In front of a test bath stand two holders, left and right, in which a pressure vessel is filled and closed. This part fixes one holder to the bath's casing.

Datum: the holder's centreline, heights from the floor.

- It lies against a corner post, a flat strip 45 wide that begins at height 490. On the right-hand holder the strip spans x = −16 to 29; on the left-hand one it is mirrored.
- Two M6 screws enter the post at x = 0, heights 565 and 600.
- The holder's side cheeks are 1.5 thick, 148 apart outside, and meet the part from 425 to 548.
- The holder's top plate, 148 wide, meets it at 635.
- The vessel weighs 5 kg and stands 80 in front. Closing it twists the holder with 15 N m about a vertical axis.
- Room: 160 wide, from 415 to 660.
- It is in full view, and oil drips on it. 80 a year.

Everything the holder carries reaches the casing through a strip only 45 wide, so this plate must be stiff across its width. I make it 3 thick, twice the cheeks.

The twist bends it most along the line of the screws. There the height is 218 less two 6.6 mm holes, about 205: 205 × 3²/6 = 307 mm³. One cheek pushes and the other pulls, so each half of the plate brings half the twist to the screws: 7.5 N m, which gives 24 MPa if the whole height shares it. That is far below the yield of 304, and leaves room for higher stress near the screws.

The width of 148 brings both edges flush with the cheeks. The plate starts at 425, where the cheeks do, and ends at 643, 8 above the top plate, which leaves an edge to weld along. The upper corners are rounded to 3.

It is a flat laser blank, symmetrical about its centreline, so one piece serves left and right. Stainless steel is polished and needs no paint.

The model, in FreeCAD:

```python
"""Holder back. Lies against the corner post at y = 0."""

import FreeCAD as App
import Part
from FreeCAD import Vector

PLATE = 3
CLEAR = {3: 3.4, 4: 4.5, 5: 5.5, 6: 6.6, 8: 9, 12: 12.2, 14: 14.2}  # clearance holes
HOLDER_W = 148
HOLDER_FROM = 425
HOLDER_TO = 643
HOLDER_BOLT_ZS = (565, 600)


def pierce(shape, centres, d, reach=5):
    """Cuts holes along y through the shape at the given (x, z) centres."""
    holes = [
        Part.makeCylinder(d / 2, 2 * reach, Vector(x, -reach, z), Vector(0, 1, 0))
        for x, z in centres
    ]
    return shape.cut(holes)


w = HOLDER_W / 2
back = Part.makeBox(HOLDER_W, PLATE, HOLDER_TO - HOLDER_FROM, Vector(-w, -PLATE, HOLDER_FROM))

# the two top corners
corners = [
    e for e in back.Edges
    if abs(e.CenterOfMass.z - HOLDER_TO) < 1e-6 and abs(e.Length - PLATE) < 1e-6
]
back = back.makeFillet(3, corners)
back = pierce(back, [(0, z) for z in HOLDER_BOLT_ZS], CLEAR[6])

result = back
Part.show(result)
```
